Four screws, evenly spaced 31.7 mm from the axis, clamp a servo motor's rear bracket and frame to its front bracket, which makes 240,000 screws a year. From the seat under the head, each passes 41.5 mm of aluminium through a 3.4 mm hole and then meets an M3 thread, also in aluminium, 7.1 mm deep in a hole drilled 7.9 mm. The head has a pocket 7.2 mm wide and 3.6 mm high and is driven from behind; the shaft's thrust and the bearing preload push the brackets apart with 138 N in all, the rear bearing pushes sideways with 108 N, 41 mm behind the front joint, the joints must stay shut and pass on 2.2 N m, and the screws lie outside the seals, in reach of wash-down.

Thrust puts 138 / 4 = 35 N on each screw and tilting up to 108 × 41 / (2 × 31.7) = 70 N, so clamping sets its strength. I head it from 23MnB4 wire, roll the thread and harden it to class 8.8. A socket-head M3 is standard only up to 30 mm, and at 240,000 a year a special length pays for its tools.

The length is 47 mm, which puts 5.5 mm of thread into the aluminium, 1.8 diameters. At 45 mm only 3.5 mm would hold, and at 50 mm the tip would run past the end of the tapped thread.

The shank stays at 2.7 mm, and only its end is extruded down to about 2.62 mm, the size from which the M3 thread is rolled. The shank's 5.7 mm² is still more than the thread's 5.0 mm². The head is 5.5 mm across and 3 mm high with a 2.5 mm hexagon, and fits the pocket. Zinc with a black finish protects it outside the seals.

The part in OpenSCAD (millimetres):

```openscad
// Tie screw. A through bolt, longer than the standard's: an ISO 4762 M3 head, and M3 rolled on the end of a thin shank.

$fn = 96;
eps = 0.01;

tie_length = 47;
tie_head = [5.5, 3];       // diameter, height
tie_socket = [2.5, 1.6];   // across flats, depth
tie_shank = 2.7;
tie_rolled = 9;

thread = 3;
under_head_fillet = 0.2;
head_bottom_fillet = 0.2;
head_top_fillet = 0.4;

// Points of an arc about c, from angle a to angle b.
function arc(c, r, a, b, steps = 16) =
    [for (i = [0 : steps]) let (t = a + (b - a) * i / steps) c + r * [cos(t), sin(t)]];

// An outline of (radius, z) to be revolved about the axis.
module half_section() {
    head = tie_head[0] / 2;
    height = tie_head[1];
    shank = tie_shank / 2;
    tip = -tie_length;

    polygon(concat(
        [
            [0, tip],
            [shank - 0.1, tip],
            [thread / 2, tip + 0.25],
            [thread / 2, tip + tie_rolled],
            [shank, tip + tie_rolled]
        ],
        arc([shank + under_head_fillet, -under_head_fillet], under_head_fillet, 180, 90),
        arc([head - head_bottom_fillet, head_bottom_fillet], head_bottom_fillet, -90, 0),
        arc([head - head_top_fillet, height - head_top_fillet], head_top_fillet, 0, 90),
        [[0, height]]
    ));
}

module socket() {
    translate([0, 0, tie_head[1] - tie_socket[1]])
        cylinder(r = tie_socket[0] / 2 / cos(30), h = tie_socket[1] + eps, $fn = 6);
}

difference() {
    rotate_extrude() half_section();
    socket();
}
```
